- Hangs a hobby servo under a drone's top cover, where it turns a sensor head through one pair of gears, and guides the head's spindle at its lower end.
- Datum: spindle axis, y aft, z = 0 at the ends of the cover's three posts.
- Posts: 3.8 mm across, at (±10, 0) and (-12.5, -23.5), each with a pilot hole. All screws, the servo's too, are thread-forming, 1.7 x 6, with heads 3.2 mm across.
- Spindle: lower end 5.92 mm across, from z = -1.7 up to the pinion at z = 1.1. Wires leave its bore downward.
- Servo: shaft at (0, -13.5); body 22.8 x 12.2 mm, centred at x = -5.3; undersides of its ears at z = -10; ear holes at x = -19.2 and 8.6. Its lead, 2.8 mm wide, rises along the body's aft side at x = -3.5.
- The servo's wheel, 9.75 mm in radius, turns above z = 1.1.
- The gears need their 13.5 mm centres held closely. At servo stall (0.15 N m) the teeth push with 16 N along x and 6 N apart.
- 50,000 a year.

Gear centres drift when two parts set them. Here one ABS moulding holds both the servo and the spindle's lower bearing, so one tool sets the 13.5 mm.

The servo sits in a 1.5 mm plate, its ears screwed to bosses. Three hollow towers rise from the plate to the posts. Each ends in a socket 0.8 mm deep and 3.9 mm wide, which centres the bracket on the cover before the screws go in.

Between the two aft towers a bridge carries the spindle in a 6 mm bore, 2.5 mm long. Its top is at z = 0.8, just under pinion and wheel. A 13.2 mm wide opening beneath lets the wires out.

The bridge is 3 mm thick and 2.5 mm deep. The 6 N that parts the gears bends it with 6 x 13.2 / 8 = 10 N mm, or under 3 MPa.

CAD program (CadQuery, mm):

```python
"""Servo bracket. Carries the servo and the spindle's lower bearing, and so sets the gears' centres.

The brief's datum lies at (0, -5.5, 67.7) here: the spindle's axis is at y = -5.5, and the posts end at z = 67.7.
"""

import math
import cadquery as cq

DRAFT = 1.0
RIB_DRAFT = 0.6
LEAD_IN = 0.3
PILOT = 1.3
CLEAR = 2.0
WELL = 3.7
BOSS = 4.0
GRIP = 1.3  # plastic under a screw's head
SOCKET = 0.8  # depth of the socket in which a screw tower locates its boss
TURRET_Y = -5.5
STUB_D, JOURNAL_L = 6, 2.5  # bore and length of the spindle's bearing in the bridge
MODULE = 0.5
PINION_TEETH = 17
WHEEL_TEETH = 37
SERVO_Y = TURRET_Y - MODULE * (PINION_TEETH + WHEEL_TEETH) / 2
SERVO_Z = 57.7
SERVO_EARS = (-19.2, 8.6)
SERVO_SIZE, SERVO_MID = (22.8, 12.2), -5.3
SERVO_POSTS, SERVO_SEAT = [(-12.5, -29), (-10, TURRET_Y), (10, TURRET_Y)], 67.7
BRIDGE_HALF, BRIDGE_TOP, SERVO_LEAD_X = 6.6, SERVO_SEAT + SOCKET, -3.5


def slope(height, degrees):
    return abs(height) * math.tan(math.radians(degrees))


def turned(at, profile):
    """A solid of revolution about the upright through at; profile is (radius, z)."""
    return (
        cq.Workplane("XZ", origin=(at[0], at[1], 0))
        .polyline(profile)
        .close()
        .revolve(360, (0, 0, 0), (0, 1, 0))
    )


def boss(at, tip, root, d=BOSS, draft=RIB_DRAFT):
    """A drafted boss of diameter d at its tip."""
    return turned(at, [(0, tip), (d / 2, tip), (d / 2 + slope(root - tip, draft), root), (0, root)])


def screw_well(at, seat, root):
    """The room inside a screw tower: the well for the screw's head, its clearance hole, and the socket for the boss."""
    head, floor, mouth = seat - GRIP, root - 2, seat + SOCKET
    socket = (BOSS - 0.1) / 2
    return turned(at, [
        (0, floor),
        (WELL / 2 + slope(head - floor, RIB_DRAFT), floor),
        (WELL / 2, head),
        (CLEAR / 2, head),
        (CLEAR / 2, seat),
        (socket, seat),
        (socket, mouth - LEAD_IN),
        (socket + LEAD_IN, mouth),
        (0, mouth),
    ])


front, back, under = SERVO_Y - 9, TURRET_Y + 3.5, BRIDGE_TOP - JOURNAL_L
root = SERVO_Z - 1
spindle = (0, TURRET_Y)

# Plate, with rounder corners at its front and back than at its sides
bracket = (
    cq.Workplane("XY", origin=(0, 0, SERVO_Z - 1.5))
    .polyline([
        (-21.6, SERVO_Y - 6), (-15, -33), (-9, -33), (-5, front), (11.4, front), (11.4, -12), (13.4, -9), (13.4, back),
        (-13.4, back), (-15.5, SERVO_Y + 9), (-21.6, SERVO_Y + 8),
    ])
    .close()
    .extrude(1.5)
)
bracket = bracket.edges("|Z").filter(lambda e: -26 < e.Center().y < -8).fillet(2)
bracket = bracket.edges("|Z").filter(lambda e: e.Center().y < -27 or e.Center().y > -3).fillet(3)

# Servo pocket, with a notch for the servo's lead
width = SERVO_SIZE[1] + 0.1
bracket = (
    bracket
    .cut(cq.Workplane("XY", origin=(SERVO_MID, SERVO_Y, SERVO_Z)).box(SERVO_SIZE[0] + 0.2, width, 10))
    .cut(cq.Workplane("XY", origin=(SERVO_LEAD_X, SERVO_Y + width / 2, SERVO_Z)).box(3.4, 2.2, 10))
)

# Screw towers and the bosses under the servo's ears
for at in SERVO_POSTS:
    bracket = bracket.union(boss(at, SERVO_SEAT + SOCKET, root, WELL + 2 * 1.05))
for x in SERVO_EARS:
    bracket = bracket.union(boss((x, SERVO_Y), SERVO_Z - 4.4, root))

# Bridge between the back towers, and the spindle's bearing in it
spread = 2 * slope(BRIDGE_TOP - root, RIB_DRAFT)
bridge = (
    cq.Workplane("XY", origin=(0, TURRET_Y, root))
    .rect(SERVO_POSTS[2][0] - SERVO_POSTS[1][0] + spread, 3 + spread)
    .extrude(BRIDGE_TOP - root, taper=RIB_DRAFT)
)
bearing_r = (STUB_D + 3) / 2
bearing = turned(spindle, [
    (0, under), (bearing_r, under), (bearing_r - slope(JOURNAL_L, DRAFT), BRIDGE_TOP), (0, BRIDGE_TOP),
])
bracket = bracket.union(bridge).union(bearing)

# The room under the bracket's bridge
bridge_way = (
    cq.Workplane("XY", origin=(0, TURRET_Y, SERVO_Z - 2))
    .rect(2 * BRIDGE_HALF, 2 * 4.9)
    .extrude(under - (SERVO_Z - 2), taper=RIB_DRAFT)
)
bracket = bracket.cut(bridge_way)

# The spindle's bore, with a lead-in at its mouth
bracket = bracket.cut(turned(spindle, [
    (0, BRIDGE_TOP),
    (STUB_D / 2 + LEAD_IN, BRIDGE_TOP),
    (STUB_D / 2, BRIDGE_TOP - LEAD_IN),
    (STUB_D / 2, under - 1),
    (0, under - 1),
]))

# Screw holes
for at in SERVO_POSTS:
    bracket = bracket.cut(screw_well(at, SERVO_SEAT, root))
pilots = (
    cq.Workplane("XY", origin=(0, 0, 50))
    .pushPoints([(x, SERVO_Y) for x in SERVO_EARS])
    .circle(PILOT / 2)
    .extrude(10)
)
bracket = bracket.cut(pilots)

result = bracket
```
